Grip surface for the small rollers around a mecanum wheel. Two rollers share each pin, one on either side of a lug; z runs along the pin from the lug's middle.

- Wheel: 101.6 mm across, and it must roll without bumps. The pins lie 39.3 mm from its axis, at 45 degrees to it.
- The roller's nylon core runs from z = 2.5 to 30 mm. It is 18.4 mm across up to z = 4.3, then tapers straight to 9.4 mm at its tip. The tread must never creep or peel on it.
- The lug's faces are at z = ±1.8 and don't turn with the roller.
- A knock of 130 N can land on one roller.
- Floors are foam tile and carpet, indoors.
- 56,000 a year.

Roundness sets the outside. A straight roller at 45 degrees would make the wheel bump, so the tread is a barrel: one arc through 11.5 mm radius at the lug's middle and 6.4 mm at z = 30. Worked back from the wheel's circle, this arc stays within about 0.1 mm of the ideal curve, and a single radius is easy to cut in a mould.

The inside follows the core. That leaves 2.3 mm of tread at the lug, nearly 3 mm in the middle and 1.7 mm at the tip, enough to soften a knock.

A pushed-on sleeve would creep down the taper, so the tread is moulded over the core in a TPE grade that bonds to nylon. It stops at z = 2.5, level with the core, 0.7 mm from the lug. The outer edge at the tip is rounded by 0.8 mm, so that it doesn't catch where one roller hands over to the next.

The model, in FreeCAD:

```python
"""Roller tread. A grade that bonds to nylon; its barrel curve keeps the wheel's outline round."""

import math
import FreeCAD as App
import Part
from FreeCAD import Vector

DRAFT = 1
ROLLER_RADIUS, ROLLER_TIP_RADIUS, ROLLER_START, ROLLER_END, ROLLER_EDGE = 11.5, 6.4, 2.5, 30, 0.8
CORE_RADIUS = 9.2
CORE_TIP_RADIUS = 4.7
CORE_WALL = 1.8


def slope(length, angle=DRAFT):
    return length * math.tan(math.radians(angle))


def arc_point(centre, radius, angle):
    return centre + Vector(radius * math.cos(angle), 0, radius * math.sin(angle))


CORE_OUTLINE = [(CORE_RADIUS, ROLLER_START), (CORE_RADIUS - slope(CORE_WALL), ROLLER_START + CORE_WALL), (CORE_TIP_RADIUS, ROLLER_END)]

# Barrel curve: through the tip radius at both ends and the full radius at z = 0
sagitta = ROLLER_RADIUS - ROLLER_TIP_RADIUS
barrel_radius = (ROLLER_END**2 + sagitta**2) / (2 * sagitta)
barrel_centre = Vector(ROLLER_RADIUS - barrel_radius, 0, 0)

# Rounded tip edge, tangent to the barrel curve and the end face
edge_z = ROLLER_END - ROLLER_EDGE
edge_distance = barrel_radius - ROLLER_EDGE
start_angle = math.asin(ROLLER_START / barrel_radius)
end_angle = math.asin(edge_z / edge_distance)
edge_centre = arc_point(barrel_centre, edge_distance, end_angle)

barrel_start = arc_point(barrel_centre, barrel_radius, start_angle)
barrel_middle = arc_point(barrel_centre, barrel_radius, (start_angle + end_angle) / 2)
barrel_end = arc_point(barrel_centre, barrel_radius, end_angle)
edge_middle = arc_point(edge_centre, ROLLER_EDGE, (end_angle + math.pi / 2) / 2)
edge_end = Vector(edge_centre.x, 0, ROLLER_END)

core = [Vector(x, 0, z) for x, z in CORE_OUTLINE]
section = Part.Wire([
    Part.LineSegment(core[0], barrel_start).toShape(),
    Part.Arc(barrel_start, barrel_middle, barrel_end).toShape(),
    Part.Arc(barrel_end, edge_middle, edge_end).toShape(),
    Part.LineSegment(edge_end, core[2]).toShape(),
    Part.LineSegment(core[2], core[1]).toShape(),
    Part.LineSegment(core[1], core[0]).toShape(),
])
tread = Part.Face(section).revolve(Vector(0, 0, 0), Vector(0, 0, 1), 360)

result = tread
Part.show(result)
```
